A laser scanner on a mobile robot has to look over the bodywork. Design the stand that lifts it off the deck.

The scanner weighs 130 g and has a 50 x 50 mm base with M3 threads on a 40 mm square; its lead leaves from the middle of the base. Its centre is 47 mm behind the robot's front face. The shells on both sides start 146 from the centre line and rise 44 above the deck, so the base must be higher than that.

The deck is 2 mm sheet and starts 40 behind the front face. Before it, a panel edge slopes down to 6 below deck level at the front, where the sheet bends down with an outer radius of 4. Screws can come up through deck holes 52 and 85 behind the front face, ±48 from the centre line. The lead goes down through a deck hole 77 behind the front face, on the centre line. Make it look like part of the body. Sixty a year, indoors.

The load is trivial; the work lies in a hollow, tapered shape that must fit a sloping edge. At 60 a year without a mould I print it in PA12, then fill and paint it.

The body tapers from 103 x 168 mm at the foot to 70 x 84 mm at the crown. The crown is 51 mm above the deck, 7 mm over the shells. The crown is 2.5 mm thick, and the walls about 2.5 to 4 mm. Underneath, the foot sits flat on the deck and follows the panel's slope in front with a gap of up to 0.3 mm, so the deck alone carries it. Only over the panel's rounded bend, under the hump's front edge, does the gap open to about 1 mm.

Four 8 mm bosses run from the deck up into the sloping sides. Tapping screws enter them from below, so none shows outside. The scanner is held by four M3 screws from inside the crown, which means it goes on before the hump is fixed to the deck. A 12 mm hole in the middle takes its lead, which then turns back to the deck's hole inside the hollow.

CAD program (CadQuery, mm):

```python
"""Scanner hump.

x runs to the rear, with the robot's front face at x = -357, and y = 0 is the centre line. z runs up, with the deck's top at z = 233.
"""

import cadquery as cq

CLEAR = {3: 3.4, 4: 4.5, 5: 5.5, 6: 6.6, 8: 9}
PILOT = {2.9: 2.3, 3.5: 2.8}  # holes for screws that form their thread in plastic
WALL = 2.5  # printed covers
SEAM = 0.3  # between covers


def grid(xs, ys):
    return [(x, y) for x in xs for y in ys]


def pair(size, about=0):
    return about - size, about + size


def disc(points, diameter, low, high):
    return cq.Workplane("XY", origin=(0, 0, low)).pushPoints(points).circle(diameter / 2).extrude(high - low)


HALF_LENGTH = 357
SHEET = 2
DECK_Z = 231  # underside
SHELL_Y = 146
HEM_Z = 93
PANEL_EDGE_Z = 227
DECK_X = 317
SCANNER_X, HUMP_TOP = -310, 284
HUMP_FOOT, HUMP_CROWN = (-HALF_LENGTH + 1, -250, 85), (-345, -275, 42)  # from, to, half width
HUMP_SCREWS = grid((-305, -272), pair(48))
SCANNER_SCREWS = grid(pair(20, SCANNER_X), pair(20))


def cone(inset):
    sections = []
    for (start, end, half), z in ((HUMP_FOOT, PANEL_EDGE_Z), (HUMP_CROWN, HUMP_TOP - inset)):
        section = (
            cq.Sketch()
            .rect(end - start - 2.4 * inset, 2 * half - 2.4 * inset)
            .vertices()
            .fillet(6 - inset)
            .reset()
        )
        sections.append(section.moved(cq.Location(cq.Vector((start + end) / 2, 0, z))))
    return cq.Workplane("XY").placeSketch(*sections).loft(ruled=True)


deck = DECK_Z + SHEET
under = [(-HALF_LENGTH, HEM_Z), (0, HEM_Z), (0, deck), (-DECK_X - 2, deck), (-HALF_LENGTH, PANEL_EDGE_Z + SEAM)]

# the hollow leaves a post around each screw
hollow = cone(WALL).cut(disc(HUMP_SCREWS, 8, deck, HUMP_TOP))

result = (
    cone(0)
    .cut(hollow)
    .cut(cq.Workplane("XZ").polyline(under).close().extrude(SHELL_Y, both=True))
    .cut(disc(HUMP_SCREWS, PILOT[2.9], deck, deck + 10))
    .cut(disc(SCANNER_SCREWS, CLEAR[3], HUMP_TOP - WALL, HUMP_TOP))
    .cut(disc([(SCANNER_X, 0)], 12, HUMP_TOP - WALL, HUMP_TOP))
)
```
